Dust on a 16 mm ground shaft must be wiped off at each end of an open ball bushing, and grease kept in.

1. Datum: the floor of the end cap's pocket, facing inward. The pocket has a 10.6 mm radius. The cap's bore, 8.8 mm in radius, runs outward from the floor for 0.8 mm.
2. A flat resin face stands 1.4 mm inward of the floor, from 8.3 to 10.3 mm radius. Dust must not pass round the seal either.
3. The cap is an open ring and twists easily: push it with no more than about 2 N.
4. A 72° wedge from the axis is open for the shaft's rail. The pocket ends 0.9 mm short of it on each side.
5. The shaft can stray 0.12 mm to one side. Drag should stay well below 1 N.
6. Grease, −20 to 80 °C, up to 2 m/s.
7. Quantity: 100,000 a year.

Nitrile rubber stands the grease, and pressing in a two-part mould suits a C-shaped ring with thin lips.

The wiping lip is 0.3 mm wide along the axis and leans outward. Its free radius is 7.8 mm, 0.2 mm under the shaft's, so it still touches when the shaft strays 0.12 mm.

The 0.85 mm body sits in the pocket with 0.1 mm round its rim, and a short nose centres it in the cap's bore. The remaining 0.55 mm to the resin face is bridged by a second lip on the back. Drawn free, this lip reaches 0.25 mm past the face, so it bends there, shuts the way round and holds the seal on the pocket's floor. A solid bead would push much harder; the thin lip is estimated at 1.3 N, still to be tested.

The ends stop 1 mm short of the wedge, 0.1 mm clear of the pocket's ends. The opening itself stays unsealed.

The part in CadQuery (millimetres):

```python
"""Seal. A wiper, drawn free: its back lip bends on the retainer and holds it against the cap, and its thin lip leans outward on the shaft.
Like every seal of an open bushing, it leaves the long opening unsealed.
The origin is on the shaft's axis, level with the resin face, which is the retainer's end. +X points outward, so the floor of the cap's pocket is at x = 1.4."""

from math import radians, sin, tan
import cadquery as cq

length = 36
opening = 72  # degrees, for the shaft's support rail
draft = 0.5
play = 0.1  # a side, between mouldings
rail_t = 0.9
retainer_x = 15.8
cap_bore_r = 8.8
cap_t = 0.8
pocket_r = 10.6
seal_x = length / 2 - cap_t
seal_gap = seal_x - retainer_x
seal_t = 0.85
back_lip_r, back_lip_root, squeeze = 9.3, 0.6, 0.25  # a soft lip on the retainer's end, light enough not to twist the open cap
nose_l, nose_t = 0.4, 0.3
lip_r, lip_x, lip_w = 7.8, 1.05, 0.3  # the shaft bends it back


def lean(depth, angle=draft):
    return depth * tan(radians(angle))


def make_opening(margin=0):
    """The wedge under the axis that clears the support rail, wider by margin on both sides."""
    apex = margin / sin(radians(opening / 2))
    half_w = lean(length + apex, opening / 2)
    return (
        cq.Workplane("YZ")
        .polyline([(0, apex), (-half_w, -length), (half_w, -length)])
        .close()
        .extrude(length, both=True)
    )


back, tip, nose_r, rim_r = seal_gap - seal_t, seal_gap + nose_l, cap_bore_r - play / 2, pocket_r - play
seal = (
    cq.Workplane("XY")
    .polyline([
        (lip_x, lip_r), (lip_x + lip_w, lip_r), (back + lip_w, nose_r - nose_t), (tip, nose_r - nose_t), (tip, nose_r),
        (seal_gap, nose_r), (seal_gap, rim_r), (back, rim_r),
        (-squeeze, back_lip_r + lip_w), (-squeeze, back_lip_r), (back, rim_r - back_lip_root),
        (back, nose_r - nose_t),
    ])
    .close()
    .revolve(360, (0, 0, 0), (1, 0, 0))
    .cut(make_opening(rail_t + play))
)

result = seal
```
